This part joins a robot's wheel to its driven axle, and the wheel comes off often at a hire depot. Zero is the ground sleeve on the axle that the part butts against; outward is positive. The axle is 25 mm up to 27, then M20 for a nut 30 across flats, and holds an 8 × 7 × 20 key centred at 11, 4 mm deep in the shaft. The wheel's two discs, 5 mm together, start at 20. They have a 40.3 mm centre hole and four 6.6 mm holes on a 64 circle; midway between those, four nuts 11 across stand 4 mm proud toward the hub. Outside the discs lies a cap with an 8 mm plate and a 40.2 mm bore; four M6 × 20 bolts pass through cap and discs into the hub. Peak torque is 45 N m, and the wheel normally bears 270 N. It works in mud and salt. Yearly need: 480.

Threads that are used at every tyre change, and a key under shock, call for steel. The 45 N m puts 3.6 kN on the key; over 12 mm of straight flank, 3 mm high, that is 100 MPa, which C45 takes. Zinc plating keeps the rust off.

Pilot, bore and the flange's outer face are turned in one chucking so that the wheel runs true, and the keyway is broached right through.

The 84 mm flange is 8 mm thick, and the four M6 wheel bolts reach 7 mm into it, or 1.2 diameters. Between them, four 12 mm holes let the wheel's own nuts sink in, so the disc lies flat. A 40 mm pilot centres the wheel while the bolts go in.

The hub is 29 mm long, 2 mm more than the plain part of the axle, so the nut clamps the hub and never bottoms on the axle's shoulder.

CAD program (CadQuery, mm):

```python
"""Hub. Its axis is z, which points outward; the brief's zero lies at z = 153."""

import cadquery as cq

EDGE = 0.5  # lead-in on turned ends and seats

AXLE_BEARING = (25, 52, 15)  # 6205-2RS
HOUSING_END = 152
HUB_FACE = 173
HUB_END = 182
HUB_D = 84
HUB_PILOT = 40
AXLE_KEY = (8, 7, 20, 4)
BOLT_CIRCLE_R = 32
WHEEL_BOLTS, RIM_SCREWS = 22.5, -22.5  # start angles; the screws keep the rim shut when the wheel is off
RIM_NUT_ROOM = 12


def hub_keyway(bore, key):
    """How far a hub's keyway reaches from the axis."""
    return bore / 2 + key[1] - key[3] + 0.3


HUB_FLANGE = 8
HUB_BARREL = 44
LAND_END = HOUSING_END + 1
FLANGE_BACK = HUB_FACE - HUB_FLANGE
BORE_R = (AXLE_BEARING[0] + 0.03) / 2

# (radius, z) along the turned outside, then back down the bore
HUB_PROFILE = [
    (HUB_BARREL / 2 - EDGE, LAND_END),
    (HUB_BARREL / 2, LAND_END + EDGE),
    (HUB_BARREL / 2, FLANGE_BACK),
    (HUB_D / 2 - EDGE, FLANGE_BACK),
    (HUB_D / 2, FLANGE_BACK + EDGE),
    (HUB_D / 2, HUB_FACE - EDGE),
    (HUB_D / 2 - EDGE, HUB_FACE),
    (HUB_PILOT / 2, HUB_FACE),
    (HUB_PILOT / 2, HUB_END - EDGE),
    (HUB_PILOT / 2 - EDGE, HUB_END),
    (BORE_R + EDGE, HUB_END),
    (BORE_R, HUB_END - EDGE),
    (BORE_R, LAND_END + EDGE),
    (BORE_R + EDGE, LAND_END),
]

keyway = cq.Workplane("XY", origin=(0, 0, LAND_END)).box(
    hub_keyway(AXLE_BEARING[0], AXLE_KEY),
    AXLE_KEY[0],
    HUB_END - LAND_END,
    centered=(False, True, False),
)

hub_face = cq.Workplane("XY", origin=(0, 0, HUB_FACE))

result = (
    cq.Workplane("XZ")
    .polyline(HUB_PROFILE)
    .close()
    .revolve(360, (0, 0, 0), (0, 1, 0))
    .cut(keyway)
    .copyWorkplane(hub_face)
    .polarArray(BOLT_CIRCLE_R, WHEEL_BOLTS, 360, 4)
    .hole(6, HUB_FLANGE)  # M6
    .copyWorkplane(hub_face)
    .polarArray(BOLT_CIRCLE_R, RIM_SCREWS, 360, 4)
    .hole(RIM_NUT_ROOM, HUB_FLANGE)
)
```
